- Spreads the pull of two belts over a child's belly in a walking robot's harness.
- Datum: the pad's centre.
- Two belts of 25 mm webbing cross its front, 20 mm above and 47 mm below the datum. Outside x = ±30 they rise by 15°.
- Their hard release buckles are centred at x = ±85, about 35 mm above and 32 mm below the datum. The child shouldn't feel the middle of a buckle.
- Two upright webbing loops at x = ±39 keep the belts in place on the front.
- Worst load: 200 N in the belts on each side, when the child hangs in them.
- Worn over a shirt for an hour, bent round the belly; removable for washing.
- 60 a year.

Two 25 mm belts alone would press about 400 N into narrow strips. The pad is 198 mm wide and 132 mm high, some 240 cm², so the mean pressure falls to about 17 kPa.

Its sides bulge at mid-height. Level with the buckles it is still more than 90 mm wide on each side of the centre, so foam lies behind the middle of every buckle.

It is 12 mm foam, pressed with its cloth in a two-part tool. The side on the belly has an 8.4 mm round edge and no seams. The front is flat, so that belts and loops lie evenly. A seam groove 1.5 mm deep runs round the front near its edge. Three upright quilting grooves at x = −14, 0 and 14 lie between the two loops and help the pad to bend round the belly.

The model, in OpenSCAD:

```openscad
// Belly pad. The origin is the middle of its flat front, and the belly lies toward +Z. The front has the seam of a bound edge, and is quilted between the webbing loops.

$fn = 180;
eps = 0.01;

CUSHION_T = 12;
CUSHION_TAPER = 3;
CUSHION_SEAM = [9.5, 1.8, 1.5];
QUILT_X = [-14, 0, 14];
BELLY = [190, 132];

inset = CUSHION_SEAM[0];
width = CUSHION_SEAM[1];
depth = CUSHION_SEAM[2];
slope = tan(25); // of the seam's and the quilting's walls

// The rows of a right half, followed by their mirror image.
function both_sides(half) = concat(
    half,
    [for (k = [len(half) - 1 : -1 : 0]) [-half[k][0], half[k][1], half[k][2]]]
);

function xy(row) = [row[0], row[1]];
function unit(v) = v / norm(v);

// A polygon (x, y, corner radius).
rows = both_sides([
    [BELLY[0] / 2 - 12, -BELLY[1] / 2, 16],
    [BELLY[0] / 2 + 8, 0, 90],
    [BELLY[0] / 2 - 12, BELLY[1] / 2, 16]
]);

// A sector about the centre of the arc that rounds a corner; side lists (distance inside the outline, z) upward.
module corner(before, at, after, side) {
    r = at[2];
    u = unit(xy(at) - xy(before));
    v = unit(xy(after) - xy(at));
    turn = atan2(cross(u, v), u * v);
    translate(xy(at) + unit(v - u) * r / cos(turn / 2))
        rotate(atan2(u[1], u[0]) - 90)
            rotate_extrude(angle = turn)
                polygon(concat(
                    [[0, side[0][1]]],
                    [for (p = side) [r - p[0], p[1]]],
                    [[0, side[len(side) - 1][1]]]
                ));
}

// The solid within the outline whose wall follows side.
module outline(rows, side) {
    n = len(rows);
    hull()
        for (k = [0 : n - 1])
            corner(rows[(k + n - 1) % n], rows[k], rows[(k + 1) % n], side);
}

// Cloth-faced foam, flat at Z = 0 and with a round edge on the wearer's side.
module make_cushion(rows, t = CUSHION_T) {
    r = 0.7 * t;
    middle = [(t - r) * tan(CUSHION_TAPER) + r / cos(CUSHION_TAPER), t - r];
    steps = 16;
    outline(rows, concat(
        [[0, 0]],
        [for (k = [0 : steps])
            let (a = CUSHION_TAPER + (90 - CUSHION_TAPER) * k / steps)
            middle + r * [-cos(a), sin(a)]]
    ));
}

// The groove along the bound edge, narrower at its floor.
module seam() {
    outer = inset / 2;
    inner = inset / 2 + width;
    difference() {
        outline(rows, [
            [outer - eps * slope, -eps],
            [outer + depth * slope, depth]
        ]);
        outline(rows, [
            [inner + (depth + 2 * eps) * slope, -2 * eps],
            [inner - eps * slope, depth + eps]
        ]);
    }
}

// A straight quilting groove with sloping walls and ends.
module quilt_line() {
    size = [width + 0.7, BELLY[1] - 2 * inset];
    low = size + 2 * eps * slope * [1, 1];
    high = size - 2 * depth * slope * [1, 1];
    translate([0, 0, -eps])
        linear_extrude(height = depth + eps, scale = [high[0] / low[0], high[1] / low[1]])
            square(low, center = true);
}

difference() {
    make_cushion(rows);
    seam();
    for (x = QUILT_X)
        translate([x, 0, 0])
            quilt_line();
}
```
